This is the roof over a laser scanner on an outdoor robot: it keeps rain and sun off and must not hide the beam. The datum is the scanner's upright axis, level with the joint to the cover below.

The scanner is 71 mm in radius near its top, which is 20 mm up, and its flat back, 148 mm wide, is 60 mm ahead of the axis. Its beam leaves up to 4 mm above the joint, and must pass freely everywhere behind a line 12 mm ahead of the axis. Ahead of that line the roof continues the cover below, which has a 3 mm wall, is 192 mm wide at the line and ends in a nearly flat front 73 mm ahead. Two 24 mm wide tabs, 60 mm either side of the middle, hold it from inside the front. A camera head sweeps past 104 mm ahead. 150 a year.

One shallow shell does it, so I vacuum form it from ASA, which stands sunlight, and rout the scanner's window afterwards. A form and a trimming jig suit 150 a year.

The cap is 53 mm high with a 3 mm wall. In front it matches the cover below; behind it is round and reaches 80 mm from the axis, so it overhangs the scanner by about 9 mm. The walls lean in by just over 1 degree, which lets the shell off its form, and the top edge is rounded by 5 mm.

Behind the line the wall is cut away up to 22 mm, 2 mm above the scanner's top, and a 31 mm deep brow remains. The cut turns down to the joint with a 21 mm radius, so no sharp corner starts a crack. The front wall stays whole for the two tabs.

CAD program (CadQuery, mm):

```python
"""Turret cap. The scanner's axis stands at x = 0, y = -214, the joint lies at z = 788, and y runs ahead."""

import math
import cadquery as cq

WALL = 3
COVER_R = 5
RUN_OUT_Z = 467
TURRET_Y, TURRET_SEAM, TURRET_TOP, CAP_Z = -198, -202, 841, 788
TURRET_R = (104, 95)  # at the foot of the cover below and at the top
TURRET_SIDE = [(-138, 640), (-143.5, 900), (-310, 900), (-310, 640)]
SLOT_Z = (743, 810)
SLOT_R = 21
SLOT_END = -320


def nose(z, r):
    """The turret's outline at a height, with its flanks rounded where they turn inward."""
    start, corner, front = cq.Vector(r, TURRET_SEAM), cq.Vector(r - 0.6, TURRET_SEAM + 22), cq.Vector(r - 17, -40)
    a, b = (start - corner).normalized(), (front - corner).normalized()
    leg = 150 / math.tan(a.getAngle(b) / 2)
    a, b = corner + a * leg, corner + b * leg
    return (
        cq.Workplane("XY", origin=(0, 0, z))
        .moveTo(r, TURRET_SEAM)
        .lineTo(a.x, a.y)
        .tangentArcPoint((b.x, b.y), relative=False)
        .lineTo(front.x, front.y)
        .lineTo(-front.x, front.y)
        .lineTo(-b.x, b.y)
        .tangentArcPoint((-a.x, a.y), relative=False)
        .lineTo(-r, TURRET_SEAM)
        .threePointArc((0, TURRET_Y - r), (r, TURRET_SEAM))
        .close()
        .val()
    )


def turret_body(wall):
    """The upper turret as one solid, wall under its skin."""
    foot, top = TURRET_R
    loft = cq.Solid.makeLoft([nose(RUN_OUT_Z - 10, foot - wall), nose(TURRET_TOP - wall, top - wall)], True)

    # the front leans back, so a wall square to it is a little longer along y
    (y0, z0), (y1, z1) = TURRET_SIDE[:2]
    setback = wall * math.hypot(y1 - y0, z1 - z0) / (z1 - z0)
    side = cq.Workplane("YZ").polyline(TURRET_SIDE).close().extrude(200, both=True).translate((0, -setback, 0))

    # the rim of the top and the upright edges of the front
    return (
        cq.Workplane(obj=loft)
        .intersect(side)
        .faces(">Z or >Y")
        .edges("not <Z")
        .fillet(COVER_R - wall)
    )


lidar_slot = (
    cq.Workplane("XY", origin=(0, SLOT_END, SLOT_Z[0]))
    .box(300, TURRET_SEAM - SLOT_END, SLOT_Z[1] - SLOT_Z[0], centered=(True, False, False))
    .edges("|X and >Y")
    .fillet(SLOT_R)
)

above_joint = cq.Workplane("XY", origin=(0, TURRET_Y, CAP_Z)).box(400, 400, 100, centered=(True, True, False))

result = turret_body(0).cut(turret_body(WALL)).cut(lidar_slot).intersect(above_joint)
```
